Design the legs and hip of a 4 g toy robot that rides on a small aircraft: the robot must stay on in flight, come off by hand and also fit building-block toys. It stands on two studs, each 4.8 mm across and 2 mm high, at x ±4 mm from a datum midway between them on the deck. The ABS torso's flat underside lies 18.2 mm above the deck, 14.8 mm wide and 7.2 mm deep, centred 0.4 mm behind the studs; in its 1.1 mm floor are two 2.66 mm holes at x ±3.4 mm. The hips need not move, and 100,000 are made a year.

As the hips need not move, both legs and the hip are one ABS injection moulding, 15 mm wide and 6.6 mm deep. ABS is springy enough to clutch a stud and bonds well to the torso.

Each leg is hollow from the sole. Four flats in its mouth are 0.03 mm tight on the stud. I estimate about 15 N to pull the figure off, and this fit has to be tuned in the mould.

In front of the studs the plain leg would leave only 0.44 mm of wall. A toe that juts out 1.1 mm and is 3.2 mm high brings this to 1.5 mm. Above the toe the hollow narrows, which leaves nearly 0.9 mm.

A slot at least 1 mm wide parts the legs, and a pocket in the top of the hip avoids a thick lump. Two 2.6 mm pegs, 2.2 mm tall, enter the torso.

The part in CadQuery (millimetres):

```python
"""Legs. The brief's datum on the deck is at (0, 0, 25) here, and the robot faces -y."""

import math
import cadquery as cq

DRAFT = 1
RIB_GAP = 0.12  # the bore between the crush ribs is RIB_GAP over
DECK_Z = 25
STUD_D = 4.8
STUD_PITCH = 8
STUD_H = 2
FIGURE_Y, LEG_X, LEG_GAP, LEG_D, TOE, TOE_H, CROTCH_Z, HIP_Z = 0.4, 7.5, 1, 6.6, 1.1, 3.2, 38.8, 43.2
LEG_PARTING = DECK_Z + TOE_H - 0.6
HIP_PEG_X, HIP_PEG_D, HIP_PEG_H = 3.4, 2.6, 2.2
STUD_BITE = 0.03  # the soles clutch the studs with about 15 N
WAIST_BEVEL = 0.3


def rib(x0, x1, y0, y1, z0, z1, draft=DRAFT):
    """A block that has these sizes at z0 and narrows toward z1."""
    lean = abs(z1 - z0) * math.tan(math.radians(draft))
    return (
        cq.Workplane("XY", origin=((x0 + x1) / 2, (y0 + y1) / 2, z0))
        .rect(x1 - x0, y1 - y0)
        .workplane(offset=z1 - z0)
        .rect(x1 - x0 - 2 * lean, y1 - y0 - 2 * lean)
        .loft(ruled=True)
    )


def crush_ribs(d, z0, z1, bite, angles=(45, 135, 225, 315), lead=0.4):
    """Flats in a bore, with a lead-in at z0, that bite on a pin d across."""
    r = (d - bite) / 2
    flat = (
        cq.Workplane("XZ")
        .polyline([(r + 0.2, z0), (r + 0.2, z1), (r, z1), (r, z0 + lead)])
        .close()
        .extrude(d / 4, both=True)
    )
    return [flat.rotate((0, 0, 0), (0, 0, 1), a) for a in angles]


def leg_core():
    """Each leg is hollow; ribs in its mouth grip a stud"""
    r = (STUD_D + RIB_GAP) / 2
    core = (
        cq.Workplane("XZ")
        .polyline([
            (0, DECK_Z),
            (r + 0.12, DECK_Z),
            (r, DECK_Z + 0.2),
            (r - 0.02, DECK_Z + STUD_H + 0.3),
            (r - 0.43, DECK_Z + TOE_H),
            (r - 0.63, HIP_Z - 1.2),
            (0, HIP_Z - 1.2),
        ])
        .close()
        .revolve(360, (0, 0, 0), (0, 1, 0))
    )
    for flat in crush_ribs(STUD_D, DECK_Z - 0.05, DECK_Z + TOE_H, STUD_BITE):
        core = core.cut(flat)
    return core


def leg_section(z, less):
    return (
        cq.Sketch()
        .rect(2 * LEG_X - less, LEG_D - less)
        .vertices()
        .fillet(1.5 - less / 2)
        .moved(cq.Location((0, 0, z)))
    )


def make_legs():
    """Both legs and the hip, in one moulding that parts at the top of the toes."""
    toe_z, front = DECK_Z + TOE_H, FIGURE_Y - LEG_D / 2
    toes = (
        rib(-LEG_X + 0.3, LEG_X - 0.3, front - TOE, FIGURE_Y, toe_z, DECK_Z, 0.6)
        .edges()
        .filter(lambda e: e.Center().y < front and e.Center().z > DECK_Z + 1)
        .fillet(0.6)
    )
    legs = (
        cq.Workplane("XY", origin=(0, FIGURE_Y, 0))
        .placeSketch(leg_section(DECK_Z, 0.07), leg_section(LEG_PARTING, 0), leg_section(HIP_Z, 0.34))
        .loft(ruled=True)
        .faces(">Z")
        .edges()
        .chamfer(WAIST_BEVEL)
        .union(toes)
        .cut(leg_gap())
    )
    core = leg_core()
    for x in (STUD_PITCH / 2, -STUD_PITCH / 2):
        legs = legs.cut(core.translate((x, 0, 0)))
    legs = legs.cut(rib(-1.1, 1.1, FIGURE_Y - 1.9, FIGURE_Y + 1.9, HIP_Z, CROTCH_Z + 1.2))
    pegs = (
        cq.Workplane("XY", origin=(0, FIGURE_Y, HIP_Z))
        .pushPoints([(HIP_PEG_X, 0), (-HIP_PEG_X, 0)])
        .circle(HIP_PEG_D / 2)
        .extrude(HIP_PEG_H, taper=DRAFT)
    )
    return legs.union(pegs)


def leg_gap():
    return rib(-LEG_GAP / 2 - 0.14, LEG_GAP / 2 + 0.14, -LEG_D, LEG_D, DECK_Z - 0.5, CROTCH_Z, 0.55)


result = make_legs()
```
